A toy quadcopter of 14 g needs a bumper outside each of its four propellers: 800,000 a year. When the level aircraft drifts against a flat wall, at any heading, the bumper must touch first.

Datum: the motor's axis, heights from the floor, "out" along the aircraft's diagonal. The propeller is Ø32 with its blades at 23 mm. The motor's collar is Ø7.8 from a shoulder at 14.2 mm up to 17 mm; below the shoulder it is Ø9.4, and round the socket it reaches 6.3 mm out. Beside the motor is a socket, open upward, 2.7 mm wide and from 3.0 to 5.3 mm out. Its floor is at 12.3 mm, but nearer than 4 mm to the axis it goes on down to a circuit board at 10.8 mm, and there it widens to 3.5 mm.

Walls can come from 45° either side of "out"; in those two directions stay within 22 mm of the axis. Children take the bumper off by hand for storage, again and again.

It must be light, reach past the blades and survive endless refitting, so I mould it in PP, which tolerates repeated bending.

A closed loop with a bar of 1.2 × 1.5 mm reaches 18.6 mm straight out and 17.2 mm at 45° to either side. The blade tip is at 16 mm, so a flat wall meets the loop at least 1.2 mm earlier, or about 1 mm after the post's play. The bar's top is at 16.7 mm, well under the blades.

The post is 2.6 mm wide, with 0.05 mm of room each side, and a step on it stands on the socket's floor. A 1 mm slit, from the lower end up to 15.6 mm, parts it into two legs. Below the step each has a barb that catches 0.33 mm in the wider room. The legs close by 0.66 mm in passing, which the slit allows. The barbs' backs slope, so a firm pull, estimated at 7 N, frees them without tools.

The model, in build123d:

```python
"""Guard."""

from functools import cache
from build123d import *

SOCKET_W, SOCKET_OUT, SOCKET_FLOOR, SOCKET_WELL = 2.7, 5.3, 12.3, 4  # takes the guard's post
MOTOR_D = 6
GUARD_REACH, GUARD_CORNER, GUARD_ROOT = 18.6, (17, 9.4), (4.1, 1.9)
GUARD_BAR, GUARD_H, GUARD_TOP, GUARD_CORNER_R, GUARD_EDGE_R = 1.2, 1.5, 16.7, 2.8, 0.35
POST_END, POST_PLAY, POST_SLIT, POST_FORK, POST_BARB = 11.05, 0.05, 1, 15.6, 0.33  # a split post that snaps in
POST_WIDEST = SOCKET_FLOOR - POST_BARB - POST_PLAY


def slab(wide, *side_view):
    """A plate across y with this outline in x and z."""
    with BuildPart() as body:
        with BuildSketch(Plane.XZ):
            Polygon(*side_view, align=None)
        extrude(amount=wide / 2, both=True)
    return body.part


def guard_outline(inset):
    (root_x, root_y), (x, y) = GUARD_ROOT, GUARD_CORNER
    with BuildSketch() as shape:
        with BuildLine():
            Polyline((x, y), (root_x, root_y), (root_x, -root_y), (x, -y))
            ThreePointArc((x, -y), (GUARD_REACH, 0), (x, y))
        make_face()
        if inset:
            offset(amount=-inset, kind=Kind.INTERSECTION)
        fillet(shape.vertices().group_by(Axis.X)[-1], GUARD_CORNER_R - inset)
        fillet(shape.vertices().group_by(Axis.X)[0], 0.6)
    return shape.sketch


@cache
def make_guard():
    """About its motor's axis, reaching along +x."""
    inner, outer, leg, side = MOTOR_D / 2 + 2 * POST_PLAY, SOCKET_OUT - POST_PLAY, SOCKET_WELL - 2 * POST_PLAY, SOCKET_W / 2 - POST_PLAY
    barb = SOCKET_W / 2 + POST_BARB
    with BuildPart() as post:  # its step stands on the socket's floor; the barbs' sloping backs hold it there, and yield to a finger's pull
        with BuildSketch(Plane.YZ.offset(inner)):
            half = ((POST_SLIT / 2, POST_FORK - POST_SLIT / 2), (POST_SLIT / 2 + 0.1, POST_END), (side - 0.1, POST_END), (barb, POST_WIDEST - 0.1), (barb, POST_WIDEST),
                    (side, SOCKET_FLOOR), (side, GUARD_TOP))
            Polygon(*half, *[(-y, z) for y, z in half[::-1]], align=None)
            with Locations((0, half[0][1])):
                Circle(POST_SLIT / 2, mode=Mode.SUBTRACT)
        extrude(amount=outer - inner, dir=(1, 0, 0))
        add(slab(2 * barb + 1, (inner, GUARD_TOP), (inner, POST_END + 0.2), (inner + 0.1, POST_END), (leg - 0.1, POST_END), (leg, POST_END + 0.2), (leg, SOCKET_FLOOR),
                 (outer - 0.3, SOCKET_FLOOR), (outer, SOCKET_FLOOR + 0.3), (outer, GUARD_TOP)), mode=Mode.INTERSECT)
    with BuildPart() as guard:
        with BuildSketch(Plane.XY.offset(GUARD_TOP)):
            add(guard_outline(0))
            add(guard_outline(GUARD_BAR), mode=Mode.SUBTRACT)
        extrude(amount=-GUARD_H)
        fillet(guard.edges().group_by(Axis.Z)[0] + guard.edges().group_by(Axis.Z)[-1], GUARD_EDGE_R)
        add(post.part)
    return guard.part


result = make_guard()
```
